A spring balancer pulls on a robot's lower arm through a rod. This piece links the end of the rod to a pin in the arm.

- Pin: 40 mm diameter, hardened, running in two drawn-cup needle bearings, 40 × 47 × 18 mm, which this piece holds. Grease comes out of the pin midway between them.
- Arm: the pin crosses a slot 50 mm wide, whose floor lies 43 mm from the pin's axis. The piece swings in it as the arm leans.
- Rod: 40 mm diameter, with a shoulder 80 mm from the pin's axis and an M24 end that reaches 30 mm past the shoulder.
- Pull: 16.7 to 28.5 kN, never reversing, at every lean of the arm.
- Dust and coolant mist.
- Quantity: 1,200 a year.

The pull swings between 16.7 and 28.5 kN for the life of the arm, so I want tough steel and low stress. The piece is cast in 42CrMo4 close to its shape, a round head that tapers to a neck, and then machined only where it works.

The head is 80 mm across and 44 thick, which leaves 3 mm to the slot at its floor and on each side. Beside the 47 mm bore two walls of 16.5 × 44 mm remain: 28,500 / (2 × 16.5 × 44) = 20 MPa.

The bore runs straight through at 46.96 mm, so both needle cups press in and line up. They fill 36 of the 44 mm, and the 8 mm between them takes the grease. One cup goes in from each side, so both mouths of the bore have a 0.8 mm chamfer: a sharp mouth can shave or tilt the thin cup that is pressed in there.

The end is faced 80 mm from the pin and tapped M24, 35 deep, so the rod comes up hard on its shoulder before its tip bottoms.

CAD program (FreeCAD, mm):

```python
"""Rod eye."""

import math
import FreeCAD as App
import Part
from FreeCAD import Vector

STOCK = 3  # on cast faces that are machined
LEAD_IN = 0.8  # chamfer of milled bores and spigots
PRESS = 0.04  # of a gear on its shaft, or a needle cup in its bore
PITCH = 3  # of the rod thread
NEEDLE = (40, 47, 18)  # HK4018 RS, sealed on its outer side
ROD_THREAD = 24
EYE_D, EYE_WIDTH, EYE_NECK = 80, 44, 80
X, Z = Vector(1, 0, 0), Vector(0, 0, 1)


def outline(corners, z):
    """A face at height z through corners (x, y) or (x, y, radius)."""
    points = [Vector(corner[0], corner[1], z) for corner in corners]
    arcs, ends = [], []
    for i, corner in enumerate(corners):
        point = points[i]
        if len(corner) == 2:
            arcs.append([])
            ends.append((point, point))
            continue
        radius = corner[2]
        back = (points[i - 1] - point).normalize()
        ahead = (points[(i + 1) % len(points)] - point).normalize()
        half = back.getAngle(ahead) / 2
        inward = (back + ahead).normalize()
        start = point + back * (radius / math.tan(half))
        middle = point + inward * (radius / math.sin(half) - radius)
        end = point + ahead * (radius / math.tan(half))
        arcs.append([Part.Arc(start, middle, end).toShape()])
        ends.append((start, end))
    edges = []
    for i, arc in enumerate(arcs):
        edges += [Part.makeLine(ends[i - 1][1], ends[i][0]), *arc]
    return Part.Face(Part.Wire(edges))


EYE_OUTLINE = [(-EYE_NECK - STOCK, -24), (-10, -EYE_D / 2, 40), (EYE_D / 2, -EYE_D / 2, EYE_D / 2 - 1),
               (EYE_D / 2, EYE_D / 2, EYE_D / 2 - 1), (-10, EYE_D / 2, 40), (-EYE_NECK - STOCK, 24)]


def eye_casting():
    height = EYE_WIDTH + 2 * STOCK
    eye = outline(EYE_OUTLINE, -height / 2).extrude(Z * height)
    return eye.cut(Part.makeCylinder(NEEDLE[1] / 2 - STOCK, height, Vector(0, 0, -height / 2)))


top = EYE_WIDTH / 2
cut_height = STOCK + 1

# sides and end
faces = [Part.makeBox(134, 92, cut_height, Vector(-21 - 134 / 2, -92 / 2, z)) for z in (-top - cut_height, top)]
faces.append(Part.makeBox(cut_height, 60, 60, Vector(-EYE_NECK - cut_height, -30, -30)))

# bearing bore, bored through in one cut
r = (NEEDLE[1] - PRESS) / 2
bore = [Part.makeCylinder(r, EYE_WIDTH, Vector(0, 0, -top)),
        Part.makeCone(r + LEAD_IN, r, LEAD_IN, Vector(0, 0, -top)),
        Part.makeCone(r, r + LEAD_IN, LEAD_IN, Vector(0, 0, top - LEAD_IN))]

# rod thread, with its pilot hole
depth = 35
drill, deep = ROD_THREAD - PITCH, depth + 3 * PITCH
thread = [Part.makeCylinder(ROD_THREAD / 2, depth, Vector(-EYE_NECK, 0, 0), X),
          Part.makeCylinder(drill / 2, deep, Vector(-EYE_NECK, 0, 0), X),
          Part.makeCone(drill / 2, 0, 0.3 * drill, Vector(-EYE_NECK + deep, 0, 0), X)]

eye = eye_casting()
for solids in (faces, bore, thread):
    eye = eye.cut(solids)

result = eye.removeSplitter()
Part.show(result)
```
